A rubber boot on a steering joint is seated in a groove of the steel housing, and this part holds it there and makes the seal tight.
- Boot collar: 40.8 mm outside and 34 mm bore when free, stretched over a 35 mm groove floor.
- Seat for this part: a channel in the collar 3.15 mm high, between a 43.6 mm flange and the 42.6 mm root of the boot's dome.
- The rubber should be squeezed by 15 to 30 percent of its free wall, with no gap anywhere round the circle.
- Fitted by hand after the boot, with no screw or crimp tool.
- It must keep its grip as the rubber settles, in road salt and water.
- Quantity: 60,000 a year.

A plain open ring leaves a gap between its ends, and a closed band needs a tool. A coil of one and a half turns does without both: its ends overlap, so every point of the collar has at least one wire on it, and it can be opened and wound on by hand.

It is spring steel, coiled smaller than it sits, so it follows the rubber as that settles. The program draws it as fitted, and a ring coiled to that size would not grip. It must be coiled to 38.5 mm on its centre line with 1.66 turns, which open to 1.5 turns at 42.6 mm. Zinc plating guards it against salt, and it is baked afterwards to drive out hydrogen.

The wire is flat, 1.2 mm high and 2 mm deep, wound on edge with 0.1 mm between turns. The height is 1.5 x 1.3 + 1.2 = 3.15 mm, which fills the channel. Fitted, the coil is 42.6 mm on its centre line, 40.6 mm inside and 44.6 mm outside. It stands 0.5 mm out past the boot's flange, 2.2 mm clear of the housing.

A round 1.2 mm wire would fill the channel too. At 41.6 mm on its centre line it would take the collar's wall from 3.4 mm free to 2.7 mm, a squeeze of 21 percent, but such a spring is too weak for it. Opened from 36 mm, it carries a moment of 206,000 x 0.102 x (1/18 - 1/20.8) = 157 N mm, and so presses with about 157 / 20.8² = 0.36 N per mm of collar. Rubber with a modulus of 3.5 MPa needs over 2 N per mm to go down to 2.7 mm. Under it the wall stays at about 3.2 mm, a squeeze of some 6 percent, which misses the 15 percent asked.

The flat wire is far stiffer. Opened from 38.5 mm to 42.6 mm, it carries 206,000 x 0.8 x (1/19.25 - 1/21.3) = 824 N mm and presses with about 824 / 21.3² = 1.8 N per mm. The collar's wall is 3.32 mm once stretched over the groove, and needs 3.5 x 3.15 x 0.52 / 3.32 = 1.7 N per mm to go down to 2.8 mm. That is a squeeze of 0.52 / 3.4 = 15 percent by the ring alone, just enough, so the wall must be measured on the first rings fitted. A tighter boot collar would not do instead: stretching thins the rubber but hardly presses it on the groove.

The part in FreeCAD (millimetres):

```python
"""Large ring, drawn as fitted. Coil it to 38.5 mm on its centre line, with 1.66 turns."""

import math
import FreeCAD as App
import Part
from FreeCAD import Vector

BIG_RING_D = 42.6
BIG_WIRE, BIG_WIRE_DEPTH = 1.2, 2  # flat wire on edge: its height, and its depth toward the centre
COILS, COIL_GAP = 1.5, 0.1
d = BIG_RING_D
wire = BIG_WIRE

pitch = wire + COIL_GAP
path = Part.Wire(Part.makeHelix(pitch, COILS * pitch, d / 2, 0, True).Edges)  # left-handed

# wire section, square to the start of the helix
start = Vector(d / 2, 0, 0)
across = Vector(BIG_WIRE_DEPTH / 2, 0, 0)
up = Vector(0, pitch, math.pi * d).normalize() * (wire / 2)
section = Part.makePolygon([
    start - across - up,
    start + across - up,
    start + across + up,
    start - across + up,
    start - across - up,
])
coil = path.makePipeShell([section], True, True)  # solid, Frenet

result = coil
Part.show(result)
```
